The upper arm of a prosthesis needs a smooth cover over its shoulder fork and one of its drives, worn under clothing and knocked now and then; it carries no arm load. The datum is the shoulder's swing axis, where it crosses the arm's length. Two round seats of 26 mm lie on that axis, facing outward, 44.0 mm above and 44.5 mm below, each with two M3 screws 10 mm either side along the arm. Between them a drive of 65 mm diameter, with a 66 mm socket on its side, swings through 160 degrees and must stay free. Toward the elbow, a round housing of 65 mm runs along the arm, and a 74 mm ring begins at 152 mm. The cover goes on from the elbow end, before that ring is fitted. It may be 115 mm across, and ten are made a year.

Because the cover bears only knocks, light nylon will do. Its hollow, curved form would need a costly mould for ten pieces, so it is printed from PA12 powder and lacquered.

The wall is 1.8 mm. The body is at most 96 mm high and wide, about 102 mm across its rounded corners, and narrows to 75 mm at the elbow end, to meet the 74 mm ring almost flush. It stops at 151.5 mm, half a millimetre short of the ring, which can then turn freely.

At the shoulder the sides are cut away as far as 42 mm along the arm, over a height of 86 mm. That leaves two ears, and the drive swings between them. The ears lie flat on their seats, with counterbores for the screws. These are only 1.3 to 1.5 mm deep, so M3 cap heads, 3 mm high, would stand out by up to 1.7 mm and catch on clothing. Both ears are therefore held by button heads, which are 1.65 mm high and stand out by 0.4 mm at most. Along their sides the ears thin to a rim of about 1 mm, which is the most delicate place.

At the elbow end an inner collar, bored to 65.4 mm, rests on the round housing, so two screws at each ear are enough.

The part in CadQuery (millimetres):

```python
"""Upper arm shell."""

import math
import cadquery as cq


def polar(r, angle):
    return r * math.cos(math.radians(angle)), r * math.sin(math.radians(angle))


def ring_of(r, count, start=0):
    return [polar(r, start + 360 * k / count) for k in range(count)]


CLEAR = {1.6: 1.8, 2: 2.2, 2.5: 2.7, 3: 3.2, 4: 4.3}  # ISO 273, fine
ARM_OD = 65
CHEEK = 4.5
IDLER_T = 5
EAR_Z, EAR_SEAT, EAR_SCREWS, HUB_CAP_D = 44.5, 46.3, (-10, 10), 26
SHELL_WALL, SHELL_NOTCH, SHELL_END = 1.8, 42, 151.5
SHELL_ROWS = [(-16, -47, 47, -47.5, 47.5, 2.5, 2.5), (35, -48, 48, -48, 48, 2.4, 2.4), (62, -47, 47, -48, 48, 2.2, 2.2), (82, -45, 45, -47, 47, 2.1, 2.1),
              (104, -42, 42, -42.5, 42.5, 2, 2), (126, -38.5, 38.5, -38.5, 38.5, 2, 2), (153, -37.5, 37.5, -37.5, 37.5, 2, 2)]
EAR_OUTLINE = [(-14.5, 14, 12), (-8, 22.7, 4), (7, 23.4, 22), (23, 34, 20), (SHELL_NOTCH, 60)]  # from above; it ends the ears at a rim about 1 thick


def outline(points):
    """A closed sketch through points (u, v), or (u, v, corner radius)."""
    corners = [p[:2] for p in points]
    sketch = cq.Sketch().polygon(corners + corners[:1])
    for u, v, *r in points:
        if r:
            sketch = sketch.vertices(cq.selectors.NearestToPointSelector((u, v, 0))).fillet(r[0]).reset()
    return sketch


def evenly(rows, count):
    """Rows at even steps, on curves that pass through the given rows and never overshoot them."""
    steps = [math.hypot(b[0] - a[0], max(abs(v - u) for u, v in zip(a[1:5], b[1:5]))) for a, b in zip(rows, rows[1:])]
    rates = [[(v - u) / h for u, v in zip(a, b)] for a, b, h in zip(rows, rows[1:], steps)]
    slopes = [rates[0], *([2 * p * q / (p + q) if p * q > 0 else 0 for p, q in zip(a, b)] for a, b in zip(rates, rates[1:])), rates[-1]]
    for i in range(count):
        s, k = i * sum(steps) / (count - 1), 0
        while k < len(steps) - 1 and s > steps[k]:
            s, k = s - steps[k], k + 1
        t, h = s / steps[k], steps[k]
        yield [(1 + 2 * t) * (1 - t) ** 2 * a + t * (1 - t) ** 2 * h * p + t * t * (3 - 2 * t) * b + t * t * (t - 1) * h * q
               for a, b, p, q in zip(rows[k], rows[k + 1], slopes[k], slopes[k + 1])]


def lofted(rows, wall=0, count=14):
    """Loft along x through rows (place, u0, u1, v0, v1, fullness toward v0, fullness toward v1); 2 is an ellipse, 6 nearly square."""
    wires = []
    for at, u0, u1, v0, v1, *full in evenly(rows, count):
        points = []
        for c, s in ring_of(1, 24, 270):
            n = full[s > 0]
            r = (abs(c) ** n + abs(s) ** n) ** (-1 / n)
            points.append(cq.Vector(at, (u0 + u1) / 2 + r * c * ((u1 - u0) / 2 - wall), (v0 + v1) / 2 + r * s * ((v1 - v0) / 2 - wall)))
        curve = cq.Edge.makeSpline(points, periodic=True, parameters=list(range(len(points) + 1)))
        wires.append(cq.Wire.assembleEdges([curve]))
    return cq.Workplane(obj=cq.Solid.makeLoft(wires))


def make_upper_arm_shell():
    room = lofted(SHELL_ROWS, SHELL_WALL)
    for side, z in ((1, EAR_Z - IDLER_T + CHEEK), (-1, -EAR_Z)):
        room = room.cut(cq.Workplane("XY", origin=(0, 0, z)).circle(HUB_CAP_D / 2 + 1).extrude(6 * side))
    # leaves the collar that rests on the round housing
    room = room.cut(cq.Workplane("YZ", origin=(SHELL_END - 4, 0, 0)).circle(45).extrude(10))

    edge = [*EAR_OUTLINE, (SHELL_END, 60)]
    ears = outline([(x, -y, *r) for x, y, *r in edge] + edge[::-1])
    notch = (
        cq.Workplane("XY")
        .box(SHELL_NOTCH + 40, 120, 2 * 43.2)
        .edges("|Y and >X")
        .fillet(41)
        .translate(((SHELL_NOTCH - 40) / 2, 0, 0))
    )
    shell = (
        lofted(SHELL_ROWS)
        .intersect(cq.Workplane("XY", origin=(0, 0, -60)).placeSketch(ears).extrude(120))
        .cut(room)
        .cut(notch)
        .cut(cq.Workplane("YZ", origin=(SHELL_END, 0, 0)).circle((ARM_OD + 0.4) / 2).extrude(-6))
    )
    for side in (1, -1):
        above = cq.Plane(origin=(0, 0, side * (EAR_SEAT + 4)), xDir=(1, 0, 0), normal=(0, 0, side))
        shell = (
            shell.copyWorkplane(cq.Workplane(above))
            .pushPoints([(x, 0) for x in EAR_SCREWS])
            .cboreHole(CLEAR[3], 6.4, 4, 4 + 6)  # for button heads; cap heads would stand out
        )
    return shell


result = make_upper_arm_shell()
```
